A steering gearbox's output shaft hangs on this part, which sets the shaft's height and so the play in its tapered teeth. Measure up from the floor of the pocket in the shaft's top end.

The pocket is 15.5 mm wide. A ring screwed into it has its underside at 4.05 mm and its top at 13 mm, with a 10.2 mm bore, chamfered 0.5 mm at the underside to clear a fillet under the thread's shank. The gearbox cover is threaded M10 × 1.5 from 17 to 29.5 mm, and a 10 mm high lock nut sits on top of it.

The shaft must be adjustable 2 mm up and 4 mm down, from outside, with a screwdriver. It swings 43.5° each way while this part stands still. Oil pressure pulls the shaft down with 8 kN. We build 3,000 gearboxes a year, with one in each.

The shaft turns under load against a part that doesn't, so the contact needs a hard, flat face. The screw is turned from 42CrMo4 bar, and its 15 mm head is induction hardened and ground. The head is 4 mm high in a 4.05 mm space: 0.05 mm of float lets the shaft swing without slack that matters.

The weakest section is the 8 mm relief below the thread: 8,000 N / 50 mm² = 160 MPa, well within this steel. A 0.5 mm fillet joins head and shank.

The thread starts at 15 mm, so it still fills the cover's thread with the shaft raised by 2 mm. At 47 mm long, the screw stands 3.5 mm above the lock nut when the shaft is at its lowest. A slot 2 mm wide and 2.5 mm deep takes the screwdriver.

CAD program (OpenSCAD, mm):

```openscad
// Lash screw, upright along z. The floor of the shaft's pocket is at z = 261.

$fn = 96;

LASH_D = 10;
LASH_HEAD_D = 15;
LASH_HEAD_H = 4;
LASH_Z = [261, 308];
LASH_NECK_D = 8;
LASH_THREAD_Z = 276;
SLOT_W = 2;
SLOT_DEPTH = 2.5;
RELIEF_W = 2.5;
HEAD_FILLET = 0.5;

r = LASH_D / 2;
head = LASH_Z[0] + LASH_HEAD_H;
top = LASH_Z[1];

module screw() {
    rotate_extrude()
        polygon(concat(
            [
                [0, LASH_Z[0]],
                [LASH_HEAD_D / 2, LASH_Z[0]],
                [LASH_HEAD_D / 2, head]
            ],
            [
                for (a = [270 : -11.25 : 180])
                    [r + HEAD_FILLET, head + HEAD_FILLET] + HEAD_FILLET * [cos(a), sin(a)]
            ],
            [
                [r, LASH_THREAD_Z - RELIEF_W],
                [LASH_NECK_D / 2, LASH_THREAD_Z - RELIEF_W],
                [LASH_NECK_D / 2, LASH_THREAD_Z],
                [r, LASH_THREAD_Z],
                [r, top - 1],
                [r - 1, top],
                [0, top]
            ]
        ));
}

module slot() {
    translate([0, 0, top])
        cube([SLOT_W, 2 * LASH_D, 2 * SLOT_DEPTH], center = true);
}

difference() {
    screw();
    slot();
}
```
